- Ties the two side rails of a cart's load deck together and passes the load down to the chassis posts.
- Datum: the cart's centre line at the deck frame's underside.
- Side rails: inner faces 270 mm to each side, 60 mm high, with 8 mm slots 15 and 45 mm above the datum.
- A flat deck panel rests on top, 60 mm above the datum.
- Two posts, 30 mm square, stand below: 85 mm from the centre line at the front position, 175 mm at the rear one.
- Brackets, cable holders and a hitch are attached to various faces and may move later.
- Load: 1,000 N, half from each side rail.
- Used outdoors; 40 a year.

Things are attached on every side and may move, so I use slotted 30 x 60 profile, set upright. Its slots face up, down, forward and back, and its two side slots line up with those of the side rails, so one standard bracket fits each corner at both levels. The 60 mm height also supports the panel level with the side rails.

The front position is the harder one. Each end hangs 185 mm out from its post, so 500 N bends the rail with 93 N m. With a section modulus of about 8 cm³ that is 11 MPa, and the rail hardly sags.

Both positions take the same piece, sawn square to 540 mm with no holes. Whatever is fixed to it holds in the slots.

The model, in FreeCAD:

```python
"""Cross rail, drawn along z from its left end, with x pointing up. The origin lies 270 mm left of the brief's datum and 30 mm above it."""

import FreeCAD as App
import Part
from FreeCAD import Vector

CELL = 30
PROFILE_RADIUS = 2
SLOT_OPENING, SLOT_LIP, SLOT_WIDTH, SLOT_SHOULDER, SLOT_DEPTH = 8.2, 2.1, 16.5, 5.2, 9
CORE_BORE = 6.8
DECK_WIDTH = 600
DECK_INSIDE = DECK_WIDTH / 2 - CELL


def cell_centres(cells):
    return [(k - (cells - 1) / 2) * CELL for k in range(cells)]


def symmetric_prism(half, length):
    points = [Vector(x, y, 0) for x, y in half + [(-x, y) for x, y in reversed(half)]]
    return Part.Face(Part.makePolygon(points + points[:1])).extrude(Vector(0, 0, length))


def profile_bar(cells, length):
    floor = SLOT_WIDTH / 2 - (SLOT_DEPTH - SLOT_SHOULDER)
    slot = [(floor, -SLOT_DEPTH), (SLOT_WIDTH / 2, -SLOT_SHOULDER), (SLOT_WIDTH / 2, -SLOT_LIP), (SLOT_OPENING / 2, -SLOT_LIP), (SLOT_OPENING / 2, 1)]
    void = [(4.5, -12.8), (4.5, -8.8), (9, -4.3), (9, 4.3), (4.5, 8.8), (4.5, 12.8)]
    mouths = [(x, way * CELL / 2, 90 - 90 * way) for x in cell_centres(cells) for way in (-1, 1)]
    mouths += [(way * cells * CELL / 2, 0, -90 * way) for way in (-1, 1)]

    body = Part.makeBox(cells * CELL, CELL, length, Vector(-cells * CELL / 2, -CELL / 2, 0))
    corners = [e for e in body.Edges if e.BoundBox.ZLength > length / 2]
    body = body.makeFillet(PROFILE_RADIUS, corners)

    cutters = []
    slot_prism = symmetric_prism(slot, length)
    for x, y, angle in mouths:
        place = App.Placement(Vector(x, y, 0), App.Rotation(Vector(0, 0, 1), angle))
        cutters.append(slot_prism.transformed(place.toMatrix()))
    for x in cell_centres(cells):
        cutters.append(Part.makeCylinder(CORE_BORE / 2, length, Vector(x, 0, 0)))
    void_prism = symmetric_prism(void, length)
    for x in cell_centres(cells - 1):
        cutters.append(void_prism.translated(Vector(x, 0, 0)))
    return body.cut(cutters)


length = 2 * DECK_INSIDE
cells = 2

result = profile_bar(cells, length)
Part.show(result)
```
